A hose that a customer adds to the robot has to be led forward and down from the elbow to the forearm, and strapped to a support that stands the 150 N of a whipping hose at its tip. The support sits on a level pad with two M5 threads, 36 mm apart along the arm, and the pad ends 36 mm ahead of their middle. Beyond it a drum of 222 mm diameter turns about an axis 138 mm below the pad and 100 mm to the side, and mustn't be touched; 50 supports are made a year.

The shape is a plain tongue, 40 mm wide, laser-cut from S235 and bent once. It runs level for 68 mm from the screws' middle, then drops at 45° so that the hose leaves without a kink. Two 5.5 mm holes in the sloping end take the strap. They sit side by side, 26 mm apart across the tongue and 22 mm from its end, so that the strap loops over the hose and binds it. One behind the other they would both lie under the hose, and a strap through them would only run along it.

The tip lies about 105 mm ahead of the screws' middle, so 150 N downward acts 69 mm beyond the pad's edge: 10.4 Nm, or 62 MPa in 5 mm plate. Upward the tongue hangs on its front screw, 87 mm from the tip: 13.1 Nm on the 34.5 mm of width that the hole leaves, or 91 MPa. There 3 mm would see about 250 MPa, too much for a load that comes back with every swing.

The lowest corner stays about 129 mm from the drum's axis, 18 mm clear of its surface. Tumbling rounds the edges before powder coating, so they don't cut the hose.

CAD program (CadQuery, mm):

```python
"""Hose saddle."""

from math import cos, radians, sin
import cadquery as cq

BRACKET_T = 5
WIDTH = 40
Y_MIN, Y_MAX = -120, 30  # ends of the flat blank
BEND_AT = 68
ANGLE = 45
HOLE_D = 5.5


def bend_radius(t):
    return 1.5 * t


def allowance(t, angle):
    return radians(abs(angle)) * (bend_radius(t) + 0.43 * t)


inner = bend_radius(BRACKET_T)
outer = inner + BRACKET_T
arc = allowance(BRACKET_T, ANGLE)
near = BEND_AT - arc / 2
far = BEND_AT + arc / 2


def bent(r, angle, length=0):
    """The (y, z) point at a radius and angle of the bend, then a length along the tangent."""
    a = radians(angle)
    return (-near - r * sin(a) - length * cos(a), -inner + r * cos(a) - length * sin(a))


flange_length = -Y_MIN - far

# Bent sheet, with its underside on z = 0
body = (
    cq.Workplane("YZ")
    .moveTo(Y_MAX, 0)
    .lineTo(-near, 0)
    .threePointArc(bent(inner, ANGLE / 2), bent(inner, ANGLE))
    .lineTo(*bent(inner, ANGLE, flange_length))
    .lineTo(*bent(outer, ANGLE, flange_length))
    .lineTo(*bent(outer, ANGLE))
    .threePointArc(bent(outer, ANGLE / 2), (-near, BRACKET_T))
    .lineTo(Y_MAX, BRACKET_T)
    .close()
    .extrude(WIDTH / 2, both=True)
)

# Rounded corners at both ends: the short edges across the sheet
body = body.edges(cq.selectors.LengthNthSelector(0)).fillet(3)

# Holes in the base
base_holes = (
    cq.Workplane("XY")
    .pushPoints([(0, -18), (0, 18)])
    .circle(HOLE_D / 2)
    .extrude(2 * BRACKET_T, both=True)
)

# Holes in the flange
flange = cq.Plane(
    origin=(0, *bent(inner, ANGLE)),
    xDir=(1, 0, 0),
    normal=(0, -sin(radians(ANGLE)), cos(radians(ANGLE))),
)
flange_holes = (
    cq.Workplane(flange)
    .pushPoints([(-13, far - 98), (13, far - 98)])
    .circle(HOLE_D / 2)
    .extrude(2 * BRACKET_T, both=True)
)

result = body.cut(base_holes).cut(flange_holes)
```
